- Top of a robot stand: it joins the robot's base to the column. Datum: the column's axis, at the plate's upper face.
- Below: a square steel tube, 100 mm outside, 8 mm wall, centred on the axis.
- Above: the robot's round base, 216 mm across. Four M10 × 35 screws stand on a 190 mm circle at 45°, 135°, 225° and 315°. Their heads bear 19 mm above the plate.
- Two 8 mm dowels, 24 mm long, sit on the same circle at 90° and 270°. They must stay in the plate and stand 14 mm out of it.
- Hardest stop: 700 N m tilting, 600 N m about the axis.
- Indoors, painted frame. 1,000 a year.

The plate has to carry the base's whole flange and hold its screws beyond the column's walls. A 220 mm square covers the 216 mm flange, with the corners cut by 10 mm.

I choose S235 because it welds to the column without special care, and laser cut plate needs no tooling. The thickness comes from the threads: the screws enter 35 − 19 = 16 mm, so 20 mm plate takes them in through threads and no nuts are needed underneath. Tilting about the flange's edge with 700 N m pulls the farthest screw with about 2.2 kN at worst, which is little for M10.

The dowel holes are reamed to 7.98 mm, 10 mm deep, so the dowels press in and can't drop through. If the screws ever slipped, each dowel would take 600 / (2 × 0.095) = 3.2 kN, or 63 MPa in shear.

The part in FreeCAD (millimetres):

```python
"""Top plate. z = 0 is its lower face, on the column's axis; the brief's datum, the upper face, lies at z = 20."""

import math
import FreeCAD as App
import Part
from FreeCAD import Vector

DRILL_POINT = 140
TIGHT = 0.01  # interference on the radius of a dowel
BASE_CIRCLE = 95
BASE_BOLTS = (45, 135, 225, 315)
BASE_DOWELS = (90, 270)
DOWEL = 8
DOWEL_DEPTH = 10
TOP_PLATE = 220
TOP_THICK = 20
TOP_CORNER = 10


def around(radius, angles, z=0):
    """Places on a circle."""
    return [Vector(radius * math.cos(math.radians(a)), radius * math.sin(math.radians(a)), z) for a in angles]


def half_section(corners):
    points = [Vector(r, 0, z) for r, z in corners]
    return Part.Face(Part.makePolygon(points + points[:1]))


def point_of(d):
    return d / 2 / math.tan(math.radians(DRILL_POINT / 2))


def dowel_hole(d, depth):
    """Reamed to depth from z = 0 downward, and drilled a little further."""
    pilot = round(d) / 2 - 0.1
    half = half_section([(0, 0), (d / 2, 0), (d / 2, -depth), (pilot, -depth), (pilot, -depth - 1), (0, -depth - 1 - point_of(2 * pilot))])
    return half.revolve(Vector(0, 0, 0), Vector(0, 0, 1), 360)


def make_top_plate():
    plate = Part.makeBox(TOP_PLATE, TOP_PLATE, TOP_THICK, Vector(-TOP_PLATE / 2, -TOP_PLATE / 2, 0))
    corners = [e for e in plate.Edges if e.BoundBox.ZLength > TOP_THICK / 2]
    plate = plate.makeChamfer(TOP_CORNER, corners)
    holes = [Part.makeCylinder(10 / 2, TOP_THICK + 2, p) for p in around(BASE_CIRCLE, BASE_BOLTS, -1)]
    dowel = dowel_hole(DOWEL - 2 * TIGHT, DOWEL_DEPTH)
    holes += [dowel.translated(p) for p in around(BASE_CIRCLE, BASE_DOWELS, TOP_THICK)]
    return plate.cut(holes)


result = make_top_plate()
Part.show(result)
```
